An 8 A miniature circuit breaker needs 200,000 of these conductors a year, to take the current from the upper supply wire to the stainless bracket that carries its bimetal. Measured from the centre of the M5 terminal screw's tip, which bears on this part from the front with 3.5 kN while a sliding cage, 8.3 mm wide inside and reaching 4 mm above and below, squeezes the wire against its rear, the bracket's flat upper face lies 7.5 mm below, is 7.4 mm wide and runs from 6.7 mm in front to 0.9 mm behind. A case wall between 4.2 and 5.4 mm below has a slot 7.6 mm wide for the part to pass, case ribs 1.8 and 6.1 mm in front can grip the joint so that no pull on the wire reaches the bimetal, and the ambient is -25 to 55 °C.

Two flat faces at right angles do the work here: one for the clamp, one for the bracket. So the part is an L of copper strip, 1.21 x 7.4 mm, with a single bend of 1.2 mm inside radius, made in a progressive die.

The upright tongue reaches 4 mm above the screw's axis, as far as the cage does, so the wire is backed over the cage's whole width. The screw turns on the copper and not on the strands.

Below the pocket's wall the strip turns forward and lies on the bracket. The flat part of this lap is 5.5 mm long, enough for a silver braze and for both case ribs to pinch the two strips together. Wire loads end there.

With 9 mm² of section, 8 A means only 0.9 A/mm², so the terminal adds hardly any heat next to the bimetal. The tongue is tinned; the tail stays bare for brazing.

CAD program (build123d, mm):

```python
"""Upper terminal. X runs to the rear, Y up, Z across; the centre of the screw's tip is at (-21.9, 34.8, 0)."""

from build123d import *

THICK = 1.21
RUNNER_T = 0.76
STRIP_W = 7.4
TONGUE = -21.3
SEAT_Y = 27.9
SEAT_RIBS = (-28, -23.7)
LAP = Vector(SEAT_RIBS[0] - 0.6, SEAT_Y - (THICK + RUNNER_T) / 2)
UPPER_TERMINAL = [(TONGUE, 38.8), (TONGUE, SEAT_Y), (LAP.X, SEAT_Y)], THICK, STRIP_W, 1.2


def prism(sketch, z0, z1, taper=0):
    """A sketch extruded from z0 to z1; with a taper it narrows on the way."""
    solid = Solid.extrude(Pos(Z=z0) * sketch.face(), (0, 0, z1 - z0))
    return solid.draft(solid.faces().filter_by(Plane.XY, reverse=True), Plane((0, 0, z0), z_dir=(0, 0, z1 - z0)), taper) if taper else solid


def slab(sketch, z0, z1, taper=0, mode=Mode.ADD):
    add(prism(sketch, z0, z1, taper), mode=mode)


def strip_edge(points, thickness, radius):
    """A bent strip seen on its edge; radius is that of its middle line."""
    with BuildSketch() as sketch:
        with BuildLine():
            FilletPolyline(*points, radius=radius)
        trace(line_width=thickness)
    return sketch.sketch.clean()


def strip(points, thickness, width, inside):
    with BuildPart() as part:
        slab(strip_edge(points, thickness, inside + thickness / 2), -width / 2, width / 2)
    return part.part


result = strip(*UPPER_TERMINAL)
```
